This is the foot of a telescopic steel prop that holds up formwork. It spreads the load onto a timber sole board and is nailed to it.

Datum: the centre of the plate's top face.
- The prop's lower tube, 60.3 mm outside and 54.5 mm bore, stands upright on the datum and is fixed there for good.
- The upper tube, 48.3 mm outside and 40.3 mm bore, slides inside it and comes down to stand on the same face when the prop is closed.
- A wire hairpin in the upper tube's foot, 26 mm wide, then hangs 9 mm above the face. Pliers must reach it from below.
- Rain must drain from the tubes.
- Load: 20 kN, centred.
- At least four nails, up to 5 mm thick, driven by hammer beside the tube.
- The board is 225 mm wide.
- Outdoors, wet; 50,000 a year.

At 50,000 a year a flat plate pierced and blanked in one stroke is the obvious piece, in S355 so that it welds to the tube. I make it 7.9 mm thick.

Only the nails need reach, so the outline is four lobes, 160 mm over the tips. A disc of that span would weigh 1.2 kg; this weighs 0.65. The nail holes sit 60 mm from the centre, which leaves 27 mm between a 5 mm nail and the tube for the hammer. They are 8 mm, one plate thickness, so the punches last. Between the lobes the edge still lies 43 mm out, leaving 13 mm of ledge for a weld all round.

Spread evenly, 20 kN presses the board with 1.9 MPa and bends each lobe at the tube to about 160 MPa, well under the yield of 355.

The centre hole is 38 mm. That gives plier jaws 6 mm each side of the hairpin, drains the tubes, and stays smaller than the upper tube's bore, so the tube has a seat.

The part in CadQuery (millimetres):

```python
"""Base plate. The origin is the centre of the underside; the brief's datum, on the top face, lies at z = PLATE_T."""

from math import cos, radians, sin
import cadquery as cq

IN = 25.4

PLATE_T = 5 / 16 * IN
BASE_SPAN = 160
LOBE_R = 20
LOBE_TAPER = 8
LOBE_BLEND_R = 30
NAIL_HOLE_D = 8
BASE_HOLE_D = 38  # drains the tubes and admits pliers to the stop spring


def plate_corners(span):
    """Corners (x, y, radius) of the four-lobed outline: a tip, then the valley after it."""
    taper = radians(LOBE_TAPER)
    tip = span / 2 - LOBE_R + LOBE_R / sin(taper)
    valley = tip * sin(taper) / sin(taper + radians(45))
    star = [(tip, LOBE_R), (valley, LOBE_BLEND_R)] * 4
    return [(r * cos(radians(45 * k)), r * sin(radians(45 * k)), blend) for k, (r, blend) in enumerate(star)]


span = BASE_SPAN
hole_d = BASE_HOLE_D

points = [corner[:2] for corner in plate_corners(span)]
outline = (
    cq.Sketch()
    .polygon(points + points[:1])
    .vertices("not (<X or >X or <Y or >Y)")
    .fillet(LOBE_BLEND_R)
    .reset()
    .vertices("<X or >X or <Y or >Y")
    .fillet(LOBE_R)
    .reset()
)

plate = (
    cq.Workplane("XY")
    .placeSketch(outline)
    .extrude(PLATE_T)
    .faces(">Z")
    .workplane(origin=(0, 0, 0))
    .hole(hole_d)
    .polarArray(span / 2 - LOBE_R, 0, 360, 4)
    .hole(NAIL_HOLE_D)
)

result = plate
```
